To free a vehicle for pushing, a roller pushes up under a collar on the drive unit's column and raises the wheels off the floor. The column may stand at any angle within 90° each way when this happens. Design the collar. Datum: the column's shoulder, on which it sits.

- Column: 32 mm below the shoulder, M27 x 1.5 above.
- Nut: 45 mm diameter, 10 mm high; its top may stand at most 15 mm above the datum.
- Roller: 16 mm diameter, 11 mm wide, its axis pointing at the column, centred 33 mm from it, at the bottom and the top of the lift. In between, its crank swings it up to 11 mm sideways. The load is greatest at the top.
- Load: 1060 N up.
- Room: 90 mm diameter; the lift's cam turns just outside.
- The collar must be held while the nut is tightened, from above.
- 400 a year.

Any swivel angle must work, so the collar is a round disc with an unbroken track underneath. It is turned from C45. The track is hardened to 52 HRC and ground, because the roller stands on it in a narrow line, and the disc is nickel plated.

In line with the column, the roller reaches 38.5 mm from the axis; swung 11 mm sideways, it reaches 40 mm. An 86 mm disc gives it 3 mm more and stays 2 mm inside the room.

It is 8.5 mm thick, with a recess 56 mm across and 4 mm deep for the nut. That puts the nut's top at 14.5 mm. Under the nut 4.5 mm remain. At the nut's edge the load bends a strip about 45 mm wide with 1060 N x 10.5 mm = 11 N m, or 73 MPa.

The bore is 27.1 mm, to pass the thread. Three blind holes of 4 mm on a 37 mm radius take a pin spanner from above.

CAD program (CadQuery, mm):

```python
"""Lift disc."""

from math import cos, radians, sin
import cadquery as cq

EDGE = 0.5                                  # chamfer on rim, bore and recess
SHOULDER_R = 0.5
DISC_D = 86
DISC_T = 8.5
RECESS_D = 56
RECESS_DEPTH = 4
SPANNER_HOLE, SPANNER_R, SPANNER_ANGLES = (4, 4), 37, (135, 180, 225)
NUT_THREAD = 27


def polar(radius, angle):
    return radius * cos(radians(angle)), radius * sin(radians(angle))


DISC_R, RECESS_R, BORE_R = DISC_D / 2, RECESS_D / 2, (NUT_THREAD + 0.1) / 2
FLOOR = DISC_T - RECESS_DEPTH
SPANNER_HOLES = [polar(SPANNER_R, angle) for angle in SPANNER_ANGLES]

# The half section of a turned piece.
disc = (
    cq.Workplane("XZ")
    .moveTo(BORE_R + EDGE, 0)
    .lineTo(DISC_R - EDGE, 0)
    .lineTo(DISC_R, EDGE)
    .lineTo(DISC_R, DISC_T - EDGE)
    .lineTo(DISC_R - EDGE, DISC_T)
    .lineTo(RECESS_R + EDGE, DISC_T)
    .lineTo(RECESS_R, DISC_T - EDGE)
    .lineTo(RECESS_R, FLOOR + SHOULDER_R)
    .tangentArcPoint((RECESS_R - SHOULDER_R, FLOOR), relative=False)
    .lineTo(BORE_R + EDGE, FLOOR)
    .lineTo(BORE_R, FLOOR - EDGE)
    .lineTo(BORE_R, EDGE)
    .close()
    .revolve(360, (0, 0, 0), (0, 1, 0))
)

spanner_holes = (                           # a pin spanner holds the disc while the nut is tightened
    cq.Workplane("XY", origin=(0, 0, DISC_T))
    .pushPoints(SPANNER_HOLES)
    .circle(SPANNER_HOLE[0] / 2)
    .extrude(-SPANNER_HOLE[1])
)

result = disc.cut(spanner_holes)
```
